A pair of spindle bearings has to be held in its housing from behind, against 800 N of drilling thrust, by a part that also carries a 22 x 28 x 4 mm shaft seal against coolant and chips. Taking depths from the housing's rear face, there is an M38 x 1 thread to 7 mm, a 37 mm bore to 9.5 mm and then the 30 mm bearing seat; the outer ring's flat face lies at 9 mm and spans diameters of 27.2 to 29.7 mm, and an O-ring of 2 mm cord seals in the 37 mm bore. The 22 mm spindle turns through the part at up to 5,000 rpm, its M22 end must pass through during assembly, and a spanner fits on the spindle 0.5 mm outside the rear face, so nothing may stand out there; plan for 300 a year.

The spanner's place rules out a projecting head, so the retainer is a threaded ring, 9 mm long and flush with the housing. Four radial slots, 5 mm wide and 2 mm deep, let a wrench turn it from behind.

It seats on the bearing's outer ring, with 0.5 mm left to the housing's floor. If it met the floor first, the bearings would stay loose. Thrust of 800 N on the 50 mm2 where the two faces meet gives 16 MPa, and the M38 x 1 thread spreads the same force over about 4.4 mm of full length. C45 is ample for that, turned, bored and blackened.

The seal sits in a 28 mm pocket, 4.5 mm deep and open toward the bearings, which keeps it 0.5 mm clear of them. Outside it, the bore narrows to 22.5 mm. This lets the spindle's end through and leaves a gap of 0.25 mm that keeps chips from the lips. A 33.8 mm step at the inner end leaves the O-ring 1.6 mm, a squeeze of a fifth.

The part in OpenSCAD (millimetres):

```openscad
// Rear retainer.

$fn = 96;

LEAD = 0.3;
REAR_SEAL_D = 28;
REAR_SEAL_WIDTH = 4;
GLAND_DEPTH = 1.6;
DRAW = 0.5;  // the pocket is so much deeper than the seal, to keep it clear of the bearing
RING_THREAD_D = 38;
RING_THREAD_PITCH = 1;
RING_THREAD_L = 6;
RING_L = 9;
RING_BORE = 22.5;
RING_CHAMFER = 0.8;
RING_SLOTS = 4;
RING_SLOT_W = 5;
RING_SLOT_DEPTH = 2;
RING_GLAND_D = RING_THREAD_D - RING_THREAD_PITCH - 2 * GLAND_DEPTH;
RING_SEAT_Z = RING_L - REAR_SEAL_WIDTH - DRAW;
eps = 0.01;

module ring_body() {
    rotate_extrude()
        polygon([
            [RING_BORE / 2, 0],
            [RING_THREAD_D / 2 - RING_CHAMFER, 0],
            [RING_THREAD_D / 2, RING_CHAMFER],
            [RING_THREAD_D / 2, RING_THREAD_L - RING_CHAMFER],
            [RING_THREAD_D / 2 - RING_CHAMFER, RING_THREAD_L],
            [RING_GLAND_D / 2, RING_THREAD_L],
            [RING_GLAND_D / 2, RING_L - LEAD],
            [RING_GLAND_D / 2 - LEAD, RING_L],
            [REAR_SEAL_D / 2 + LEAD, RING_L],
            [REAR_SEAL_D / 2, RING_L - LEAD],
            [REAR_SEAL_D / 2, RING_SEAT_Z],
            [RING_BORE / 2, RING_SEAT_Z]
        ]);
}

module slots() {
    for (i = [0 : RING_SLOTS - 1])
        rotate([0, 0, i * 360 / RING_SLOTS])
            translate([0, -RING_SLOT_W / 2, -eps])
                cube([RING_THREAD_D, RING_SLOT_W, RING_SLOT_DEPTH + eps]);
}

difference() {
    ring_body();
    slots();
}
```
